A pocket quadcopter of about 94 g flies on four propellers, two of each hand. Design the one that turns clockwise seen from above; we need 200,000 a year.

It pushes by hand on to a plain, hardened shaft, 1.47 mm across, whose end stands 5.8 mm above the top of the bearing. It must stay on in flight and in light knocks, yet come off by hand for replacement.

In hover it lifts 23.5 g at about 13,600 rpm, with 1.4 mN m available. Full throttle lifts about 35 g.

For storage it lies lengthwise in a closed recess about 22 mm wide. A second propeller lies there at the same height, its shaft 8.2 mm to the side and 19.3 mm further along. The recess allows a radius of up to 35 mm, and nothing may rise more than 1.5 mm above the shaft's end. It will hit furniture and fingers.

Nylon bends where a stiffer plastic would snap, so PA6 suits a blade that hits furniture. It is moulded in one piece with its hub.

Two blades lie in a narrow recess where three wouldn't. They reach 33.1 mm, close to the room allowed, because a larger disc needs less power for the same lift. Seen from above, the blade narrows from 8.9 mm at 9 mm radius to about 6 mm near the tip, and its pitch falls from 23° to 16°, since the outer blade moves faster. The cambered section is 0.7 to 0.8 mm thick over most of the span, with thinner edges that the mould can still fill.

The hub is 3.2 mm across and 6 mm long. Its bore is 0.07 mm tight over only 1.4 mm and guides the shaft below that. I estimate a pull-off force of 45 N when new, against 0.35 N of lift; this is to be tested. The bore's floor stops on the shaft's end, and a 0.8 mm hole lets air out.

CAD program (build123d, mm):

```python
"""Clockwise propeller. Two blades; hand 1 lifts when it turns anticlockwise from above. The hub's top is z = 0."""

from build123d import *

CUT = Mode.SUBTRACT
ARM_Z = 8.8
BUSH_BORE = 1.5
SHAFT_D = BUSH_BORE - 0.03
SHAFT_L = 17
SHAFT_Z = -4.9
PROP_TIGHT = 0.07
PROP_Z, PROP_R, PROP_LEAD, PROP_HUB_D, PROP_HUB_H = 21.7, 33.1, 1.9, 3.2, 6
PROP_CAP, PROP_VENT_D = PROP_Z - ARM_Z - SHAFT_Z - SHAFT_L, 0.8  # the floor of the bore stops on the shaft's end
PROP_GRIP = 1.4  # the bore is tight only over this length, and guides below it: a new propeller pulls off with about 45 N
ROOT_ROWS = ((0, -7.7, -0.5, -0.5, 1.1), (3, -7.35, -0.48, -2.6, 1.05), (6, -7, -0.46, -3.85, 0.92), (9, -6.65, -0.45, -4.15, 0.8))
TIP_ROWS = (ROOT_ROWS[-1], (21.5, -5.1, -0.45, -3.08, 0.74), (34, -3.55, -0.45, -2, 0.7))
AIRFOIL = ((0, 0.55), (0.12, 0.92), (0.35, 1), (0.75, 0.98), (1, 0.45))  # shares of chord and thickness; no thinner than the mould fills
CAMBER, BLADE_ROOT, EDGE_ROUND = 1.7, 8.5, 0.4  # the edges' bulge is a share of their thickness


def turned(profile, x=0, mode=Mode.ADD):
    """A body of revolution about the upright through x, from points (radius, z)."""
    revolve(Face(Wire.make_polygon([(x + r, 0, z) for r, z in profile])), Axis((x, 0, 0), (0, 0, 1)), mode=mode)


def camber_line(row):
    """Points (y, z, half thickness) from the leading to the trailing edge."""
    station, trail, lead_z, trail_z, thick = row
    return [(PROP_LEAD + (trail - PROP_LEAD) * share, lead_z + (trail_z - lead_z) * share ** CAMBER, thick * (full if station else 1) / 2) for share, full in AIRFOIL]


def blade_section(row):
    with BuildSketch(Plane.YZ.offset(row[0])) as section:
        with BuildLine():
            back, face = [Spline([(y, z + way * half) for y, z, half in camber_line(row)]) for way in (1, -1)]
            for edge, bulge in ((0, EDGE_ROUND), (1, -EDGE_ROUND)):
                ThreePointArc(back @ edge, (back @ edge + face @ edge) / 2 + (bulge * (back @ edge - face @ edge).length, 0), face @ edge)
        make_face()
    return section.sketch


hand = -1

hub, bore, guide, vent = PROP_HUB_D / 2, (SHAFT_D - PROP_TIGHT) / 2, BUSH_BORE / 2, PROP_VENT_D / 2
with BuildPart() as blade:
    for rows in (ROOT_ROWS, TIP_ROWS):
        loft([blade_section(row) for row in rows])
    with BuildSketch() as plan:
        neck = -PROP_LEAD - EDGE_ROUND * ROOT_ROWS[0][4] * AIRFOIL[0][1]
        Polygon((0, 3), (0, neck), (1.6, neck), (BLADE_ROOT, -8), (PROP_R - 3, -5.4), (PROP_R, -3.6), (PROP_R, 1.2), (PROP_R - 1.8, 3), align=None)
        fillet(plan.vertices().filter_by(lambda v: v.X == PROP_R or 0 < v.X < 2), 1.5)
    extrude(amount=8, both=True, mode=Mode.INTERSECT)
with BuildPart() as propeller:
    turned([(0, -0.6), (hub + 0.3, -0.6), (hub + 0.3, -1), (hub, -1.8), (hub - 0.06, -PROP_HUB_H), (0, -PROP_HUB_H)])
    with PolarLocations(0, 2):
        add(blade.part)
    turned([(0, 1), (vent, 1), (vent, -PROP_CAP), (bore, -PROP_CAP), (bore, -PROP_CAP - PROP_GRIP), (guide, -PROP_CAP - PROP_GRIP - 0.3),
            (guide, 0.3 - PROP_HUB_H), (guide + 0.15, -PROP_HUB_H), (0, -PROP_HUB_H)], mode=CUT)

result = propeller.part if hand > 0 else mirror(propeller.part, Plane.XZ)
```
